An emergency stop button stands on a post beside a fenced machine. This part holds the post upright on the hall floor.

- The post is a 40 mm square steel tube, open at its lower end, standing in the middle.
- The floor is concrete and takes M12 anchors.
- People lean on the button, 1.05 m above the floor, with up to 300 N from any side.
- Water that gets into the post must be able to run out.
- Feet and a cable pass close by, so no sharp edges.
- Quantity: 20 a year, painted with the post.

300 N at 1.05 m tips the post with 315 N m. Four M12 anchors on a 240 mm square turn that into 1.3 kN on one pair, about 0.7 kN each, or 0.9 kN on one if the push is diagonal, which is little for M12 in concrete. The plate is 300 mm square, so each hole's centre keeps 30 mm to the edges.

It bends between the post's face and the anchors, a lever of 100 mm: 1.3 kN x 100 mm over 300 mm of 10 mm plate is 26 MPa on average, but more at the post, which is only 40 mm wide. If 40 mm of the plate's width took it all, that would be 195 MPa, still below the 235 MPa at which S235 yields. S235 also welds to the post.

The plate is laser cut with all five holes. The fifth, in the middle, is also 14 mm and drains the post. If the plate lay flat on the concrete, that would close the hole. So four M12 washers, 2.5 mm thick, come with the plate and go under it, one at each anchor, and the water runs out through the gap. The anchors must be long enough to clamp 12.5 mm, plate and washer together. Corners have a 20 mm radius and all edges are broken 0.5 mm, for the sake of feet and cable. It is painted after welding.

CAD program (CadQuery, mm):

```python
"""Post foot."""

import cadquery as cq

EDGE_BREAK = 0.5  # on the cut edges that a hand or a cable meets
POST_FOOT, POST_FOOT_THICK, POST_FOOT_CORNER, POST_ANCHORS, POST_ANCHOR_D = 300, 10, 20, 240, 14  # for the site's M12 floor anchors


def grid(x_spacing, y_spacing):
    return [(x * x_spacing / 2, y * y_spacing / 2) for x, y in ((1, 1), (-1, 1), (-1, -1), (1, -1))]


foot = (
    cq.Workplane("XY")
    .box(POST_FOOT, POST_FOOT, POST_FOOT_THICK, centered=(True, True, False))
    .edges("|Z")
    .fillet(POST_FOOT_CORNER)
    .faces(">Z")
    .workplane(origin=(0, 0, 0))
    .pushPoints([(0, 0), *grid(POST_ANCHORS, POST_ANCHORS)])  # the middle one drains the post, as 2.5 mm washers at the anchors hold the plate off the floor
    .hole(POST_ANCHOR_D)
    .faces("|Z")
    .edges()
    .chamfer(EDGE_BREAK)
)

result = foot
```
